- Joins an air cylinder's rod to the carriage that it drives, without bending the rod when the two are out of line.
- Datum: the carriage's flat rear face, and the rod's axis square to it.
- Carriage face: 58 mm wide, centred on the rod; it runs from 11.5 mm on the spindle side of the rod to 8.5 mm on the guide side. Two M5 threads, 10.5 deep, lie 20 mm either side of the rod and 1.5 mm toward the spindle.
- Rod end: a disc 18 across, from 5.05 to 9.95 mm behind the face, then a neck 15 across. A lock nut starts at 18 mm.
- A guide seal stands 9.5 mm from the rod on the guide side.
- The carriage is lowered sideways onto the rod end, which is already in place.
- Force: 295 N push, 247 N pull, every 5 seconds.
- 300 a year.

The rod must push and pull but stay free sideways, so I mill a T-slot right through a block of C45. Being open at both ends, it drops over the disc as the carriage is lowered.

- The slot is 19 mm wide and 5 mm high, which leaves 0.1 mm of end play. The 15.5 mm throat lets the neck move 0.25 mm each way across the slot; along it the rod is free.
- Push goes through a 5 mm floor that lies on the carriage.
- Pull goes to two lips, 7 mm thick. They overlap the disc by about 15 mm2 in all, so 247 N presses with 16 MPa.
- The block is 58 x 19.5 x 17 mm. It ends 1.5 mm short of the guide seal and 1 mm short of the lock nut.
- The M5 heads are sunk 5.5 mm.

Nickel plating protects the slot from rust.

CAD program (CadQuery, mm):

```python
"""Rod coupler. z = 0 lies on the carriage's rear face; x runs from the block's spindle side toward the guide, with the rod's axis at x = 11.5, y = 0."""

import cadquery as cq

SIDES = (-1, 1)
CLEAR = {2: 2.2, 2.5: 2.9, 3: 3.4, 4: 4.5, 5: 5.5, 6: 6.6}
COUNTERBORE = {5: (10, 5.5), 6: (11, 6.5)}

CARRIAGE_W = 58
COUPLER_L = 17
COUPLER_H = 19.5
COUPLER_SCREW_X, COUPLER_SCREW_Y = 10, 20
T_SLOT_Z, T_SLOT_T, T_HEAD_D, T_NECK_D, T_FLOAT = 5, 5, 18, 15, 0.5
T_SLOT_W, T_THROAT_W = T_HEAD_D + 2 * T_FLOAT, T_NECK_D + T_FLOAT

slot = cq.Workplane("XY", origin=(0, 0, T_SLOT_Z)).box(COUPLER_H, T_SLOT_W, T_SLOT_T, centered=(False, True, False))
throat = cq.Workplane("XY", origin=(0, 0, T_SLOT_Z)).box(COUPLER_H, T_THROAT_W, COUPLER_L - T_SLOT_Z, centered=(False, True, False))

coupler = (
    cq.Workplane("XY")
    .box(COUPLER_H, CARRIAGE_W, COUPLER_L, centered=(False, True, False))
    .edges("|Z and <X")
    .chamfer(1)
    .cut(slot)
    .cut(throat)
)

# carriage screws
coupler = (
    coupler.faces(">Z")
    .workplane(origin=(0, 0, COUPLER_L))
    .pushPoints([(COUPLER_SCREW_X, s * COUPLER_SCREW_Y) for s in SIDES])
    .cboreHole(CLEAR[5], *COUNTERBORE[5])
)

result = coupler
```
